Belt wheels 54 mm wide turn on this fixed axle. Each wheel has a 20 x 47 x 14 mm ball bearing set flush in either end, and the axle must keep the two inner rings apart. Both ends of the axle sit in 20 mm bores in a pair of plates. The plates' outer faces are 100 mm apart, and their inner faces 58 mm in one use and 66 in the other. In the second use a cap is screwed to each end with an M8 screw that enters 16 mm. The belt loads a wheel with up to 8 kN at an emergency stop. Make 160 a year.

Bending between bearing and plate decides the material. Each bearing passes on 4 kN, about 21.5 mm from the middle of its plate: 86 N m. On a 20 mm diameter that is 110 MPa, which C45 bears with a factor of about three.

The axle is turned from bar, 100 mm long, so that it ends flush with the plates and a cap can pull up against both. A collar in the middle is 26 mm long, exactly the space between two flush bearings in a 54 mm wheel. At 26 mm across it touches only the inner rings and stays clear of the seals.

Both seats are 19.99 mm, a sliding fit in bearings and plates, so a wheel comes out of its plates without a press, together with its bearings and axle. The collar is shut in between the bearings, whose outer rings are pressed into the wheel, so to put a new wheel on the same axle one bearing must first be pressed or drawn out. Each end has an M8 thread 18 mm deep.

The part in OpenSCAD (millimetres):

```openscad
// Idler axle.

$fn = 96;

PULLEY_W = 54;
SMALL_BEARING = [20, 47, 14];
AXLE_COLLAR = 26;
COLUMN = [90, 100];
SIDES = [-1, 1];
THREAD_PITCH = 1.25;  // M8
eps = 0.01;

d = SMALL_BEARING[0];
collar = PULLEY_W - 2 * SMALL_BEARING[2];
half = COLUMN[1] / 2;


// A hole down from z = 0.
module drill(d, depth) {
    translate([0, 0, -depth])
        cylinder(d = d, h = depth + eps);
}

// A blind thread, with its core hole three pitches deeper.
module tap(m, pitch, depth) {
    drill(m, depth);
    drill(round((m - pitch + 0.01) * 10) / 10, depth + 3 * pitch);
}

// A round piece centred on the origin, its outer corners chamfered.
module turned(d, length, edge = 0.5) {
    r = d / 2;
    z = length / 2;
    rotate_extrude()
        polygon([
            [0, -z], [r - edge, -z], [r, -z + edge],
            [r, z - edge], [r - edge, z], [0, z]
        ]);
}


difference() {
    union() {
        turned(d - 0.01, 2 * half);
        turned(AXLE_COLLAR, collar);
    }
    for (s = SIDES)
        rotate([s < 0 ? 180 : 0, 0, 0])
            translate([0, 0, half])
                tap(8, THREAD_PITCH, 18);
}
```
